On a feeding table, steel plates slide over long slats. Six of these are interrupted by a cross lane, and this part is the length behind the lane. Distances run forward from the table's rear end.

- The part and its end closures fill 0 to 2280 mm.
- It rests on two cross members, at 30 and 1630 mm, each with an M6 thread on the slat's centre line.
- The supports' tops are 40 mm below the underside of a wear strip 120 mm wide, which lies along the slat's top.
- The strip is held by M5 countersunk screws at 60, 780, 1500 and 2220 mm.
- Plate load: 0.26 kN per metre. Sag under 1 mm.
- Bought push-in plugs with 5 mm heads close the ends.
- Fixings must be reachable from above, before the strip goes on.
- 180 a year.

The strip sets the width and the supports set the height, so a 120 x 40 hollow section fits without any fabrication. With a 2.5 wall and rounded corners its second moment is about 223,000 mm⁴. Over the 1600 span the plate bends it by 5 x 0.26 x 1600⁴ / (384 x 210,000 x 223,000) = 0.47 mm. With only the 650 overhang at the lane loaded, its tip sinks about 0.5 mm.

It is sawn to 2270, which leaves 5 at each end for a plug's head. At each support there is a 6.6 hole in the lower wall and a 15 hole above it. The M6 screw and its key go down through the upper hole, and the head clamps only the lower wall, so the tube isn't squeezed.

The strip's screws are tapped M5 straight into the upper wall. That is only half a diameter of thread, so they are tightened to 3 N m. S235 is enough and takes paint.

The part in CadQuery (millimetres):

```python
"""Slat tail.

The solid's x = 0 is its sawn end at the lane, 2275 forward of the table's rear end, and x runs toward the rear; z = 0 is half its height.
STATION_X, STRIP_X and the lane's edges are measured from the table's rear end, with forward negative.
"""

import cadquery as cq

CLEAR = {4: 4.5, 5: 5.5, 6: 6.6, 8: 9, 10: 11, 12: 13.5, 16: 17.5, 20: 22}  # ISO 273 clearance holes
TUBE = 60
BAY = 1600
STATION_X = [-TUBE / 2 - BAY * k for k in range(5)]
SLAT_W = 120
SLAT_H = 40
SLAT_WALL = 2.5
PLUG_HEAD = 5
KEY_HOLE = 15
STRIP_LENGTH = 2280
STRIP_GAP = 5
STRIP_X = [-STRIP_LENGTH - (STRIP_LENGTH + STRIP_GAP) * k for k in range(3)]
STRIP_SCREWS, STRIP_SCREW_END = 4, 60
LANE_W = 185
LANE_REAR = STRIP_X[0]
LANE_FRONT = LANE_REAR - LANE_W
SLAT_TAIL = -LANE_REAR - 2 * PLUG_HEAD
SHORT_STRIP = LANE_FRONT - STRIP_X[1]


def within(xs, start, length):
    """Those of the product's holes that fall on a member along x, in that member's coordinates."""
    return [(x - start, 0) for x in xs if 0 < x - start < length]


WHOLE_ROW = [(x, STRIP_LENGTH) for x in STRIP_X]  # front end and length of each strip on a slat
LANE_ROW = [WHOLE_ROW[0], (STRIP_X[1], SHORT_STRIP), WHOLE_ROW[2]]


def strip_screws(length):
    return [STRIP_SCREW_END + (length - 2 * STRIP_SCREW_END) * k / (STRIP_SCREWS - 1) for k in range(STRIP_SCREWS)]


SLAT_TAIL_X = LANE_REAR + PLUG_HEAD
w = SLAT_W
h = SLAT_H
wall = SLAT_WALL
length = SLAT_TAIL

stations = within(STATION_X, SLAT_TAIL_X, length)
screws = within([front + x for front, span in LANE_ROW for x in strip_screws(span)], SLAT_TAIL_X, length)

bore = (
    cq.Workplane("YZ")
    .rect(w - 2 * wall, h - 2 * wall)
    .extrude(length)
    .edges("|X")
    .fillet(wall)
)
top = cq.Workplane("XY", origin=(0, 0, h / 2))
bottom = cq.Workplane("XY", origin=(0, 0, -h / 2))

result = (
    cq.Workplane("YZ")
    .rect(w, h)
    .extrude(length)
    .edges("|X")
    .fillet(2 * wall)
    .cut(bore)
    .copyWorkplane(top)
    .pushPoints(stations)
    .circle(KEY_HOLE / 2)
    .cutBlind(-(wall + 1))
    .copyWorkplane(bottom)
    .pushPoints(stations)
    .circle(CLEAR[6] / 2)
    .cutBlind(wall + 1)
    .copyWorkplane(top)
    .pushPoints(screws)
    .circle(5 / 2)
    .cutBlind(-(wall + 1))
)
```
